- Carries a glued-on rubber tyre and connects it to the axle of a skid-steered rover.
- Datum: the tyre's middle plane on the wheel axis, outward positive.
- Axle: a hexagon 12 mm across flats from −1.5 to +6.5, with an M4 thread in its end. The screw has a 9 mm washer and must not stand out of the wheel.
- A fixed bearing housing, 27 mm across, ends at −5.5 and reaches in from the inner side.
- Tyre: two beads with a 59 mm bore, each 3 mm wide, with outer faces at ±21.5. Outside them the tyre opens to 68.4 mm, out to ±24. It must stretch over the rim without tools that cut it.
- Torque up to 1.4 N m; 37 N of weight on rough ground, and 41 N of side force at 64 mm radius.
- Mud, stones and frost.
- 1,200 a year.

At 1,200 a year a mould pays, and glass-filled nylon, PA6-GF30, is stiff enough for thin spokes. At the peak, each flat of the hexagon bears near one corner, about 3 mm from its middle, with 1.4 / (6 × 0.003) = 78 N.

The hexagon socket is 12.15 mm across and 6.5 mm deep, and ends at a 3 mm web that the screw clamps. A cup in front of the web sinks the screw head.

Each bead sits on a 59 mm seat between the lip, 68 mm across, and a ridge 2 mm high, in a groove 3.1 mm wide. The inner lip has a 0.8 mm chamfer so that the bead rides over it. These seats are undercuts, so two slides form them.

Six spokes are channels open to the back, with 1.9 mm ribs, which avoids thick sections that would sink. They dish outward from the nave and clear the housing. The barrel has 1 degree of draft. The outer lip also carries 24 small studs.

CAD program (CadQuery, mm):

```python
"""Rim."""

from math import cos, radians, sin
import cadquery as cq

M4_HOLE = 4.5
BEAD_W = 3
RIM_Z, LIP_R, LIP_T, BARREL_R = 24, 34, 2.5, 26.5
SEAT_R, RIDGE_H, RIDGE_W = 29.5, 2, 1.5
STUDS, STUD_R, STUD_D, STUD_H, STUD_SOCKET = 24, 31.3, 3.2, 1, 1.4
RING_W, RING_H, LIP_LEAD_IN = 0.9, 1.2, 0.8     # the narrow ring round the spokes; the bead rides over the inner lip
SPOKES, SPOKE_W, SPOKE_END_Z, PANEL_W, PANEL_DEPTH = 6, 7.8, 20, 4.6, 0.7
SPOKE_DEPTH, SPOKE_SKIN, SPOKE_RIB = 7, 2.7, 1.9
NAVE_R, NAVE_Z, CUP_R, WEB_Z, WEB_T = 9.5, 12.5, 6.2, 6.5, 3
HEX, HEX_PLAY = 12, 0.15                        # 12 mm wheel hexagon
DRAFT = 1
BEAD_Z = RIM_Z - LIP_T
LEAD_IN = 0.5


def spoke_face(r):
    """The height of the dished face of the spokes at the radius r."""
    return NAVE_Z + (r - NAVE_R) * (SPOKE_END_Z - NAVE_Z) / (BARREL_R - NAVE_R)


def dish(r_from, r_to, top, bottom):
    """A conical band that lies from top to bottom under the spokes' face."""
    return (
        cq.Workplane(cq.Plane(origin=(0, 0, 0), xDir=(0, -1, 0), normal=(-1, 0, 0)))
        .polyline([(r_from, spoke_face(r_from) - bottom), (r_to, spoke_face(r_to) - bottom),
                   (r_to, spoke_face(r_to) - top), (r_from, spoke_face(r_from) - top)])
        .close()
        .revolve(180, (0, 0, 0), (0, 1, 0))
    )


def spoke_panel():
    return dish(NAVE_R + 1.5, BARREL_R - 2.5, -1, PANEL_DEPTH).intersect(cq.Workplane("XY").box(4 * LIP_R, PANEL_W, 2 * RIM_Z))


def spoke():
    """A channel, open to the inside of the wheel, with a sunken panel on its face."""
    body = dish(NAVE_R - 1, BARREL_R + 1, 0, SPOKE_DEPTH)
    channel = dish(NAVE_R + 0.5, BARREL_R + 2, SPOKE_SKIN, SPOKE_DEPTH + 1).intersect(
        cq.Workplane("XY").box(4 * LIP_R, SPOKE_W - 2 * SPOKE_RIB, 2 * RIM_Z)
    )
    return (
        cq.Workplane("XY")
        .workplane(offset=SPOKE_END_Z + 1)
        .rect(2 * LIP_R, SPOKE_W)
        .extrude(-SPOKE_END_Z, taper=DRAFT / 2)
        .intersect(body)
        .cut(channel)
        .cut(spoke_panel())
    )


RIM_FACE = [(0, WEB_Z + WEB_T), (CUP_R, WEB_Z + WEB_T), (CUP_R + 0.3, NAVE_Z), (NAVE_R, NAVE_Z), (BARREL_R, SPOKE_END_Z),
            (BARREL_R + 0.2, BEAD_Z + RING_H), (BARREL_R + RING_W, BEAD_Z + RING_H), (BARREL_R + RING_W + 0.2, BEAD_Z + 0.5),
            (STUD_R - 2.8, BEAD_Z + 0.5), (STUD_R - 2.4, RIM_Z), (LIP_R, RIM_Z)]

arm, ridge_z = spoke(), BEAD_Z - BEAD_W - 0.1
seat = [(LIP_R, BEAD_Z + 0.15), (SEAT_R, BEAD_Z), (SEAT_R, ridge_z), (SEAT_R + RIDGE_H, ridge_z - 0.15), (SEAT_R + RIDGE_H, ridge_z - RIDGE_W), (SEAT_R, ridge_z - RIDGE_W - 0.3)]
barrel = (
    cq.Workplane("XZ")
    .polyline([*RIM_FACE[4:], *seat, *[(r, -z) for r, z in seat[::-1]], (LIP_R, LIP_LEAD_IN - RIM_Z), (LIP_R - LIP_LEAD_IN, -RIM_Z),
               (BARREL_R + (RIM_Z + SPOKE_END_Z) * sin(radians(DRAFT)), -RIM_Z)])
    .close()
    .revolve(360, (0, 0, 0), (0, 1, 0))
)
nave = (
    cq.Workplane("XZ")
    .polyline([*RIM_FACE[:4], (NAVE_R - 0.3, 0), (0, 0)])
    .close()
    .revolve(360, (0, 0, 0), (0, 1, 0))
)
rim = barrel.union(nave)
for i in range(SPOKES):
    rim = rim.union(arm.rotate((0, 0, 0), (0, 0, 1), i * 360 / SPOKES))

stud = (
    cq.Workplane("XZ")
    .polyline([(0, 0), (STUD_D / 2, 0), (STUD_D / 2 - 0.3, STUD_H), (STUD_SOCKET / 2, STUD_H),
               (STUD_SOCKET / 2 - 0.1, 0.2 * STUD_H), (0, 0.2 * STUD_H)])
    .close()
    .revolve(360, (0, 0, 0), (0, 1, 0))
    .val()
)
studs = (
    cq.Workplane("XY", origin=(0, 0, RIM_Z))
    .polarArray(STUD_R, 0, 360, STUDS)
    .eachpoint(lambda loc: stud.moved(loc), True)
)

result = (
    rim.union(studs)
    .cut(cq.Workplane("XY").polygon(6, (HEX + HEX_PLAY) / cos(radians(30))).extrude(WEB_Z))
    .edges(cq.selectors.BoxSelector((-8, -8, -0.1), (8, 8, 0.1), boundingbox=True))
    .chamfer(LEAD_IN)
    .cut(cq.Workplane("XY").circle(M4_HOLE / 2).extrude(RIM_Z, both=True))
)
```
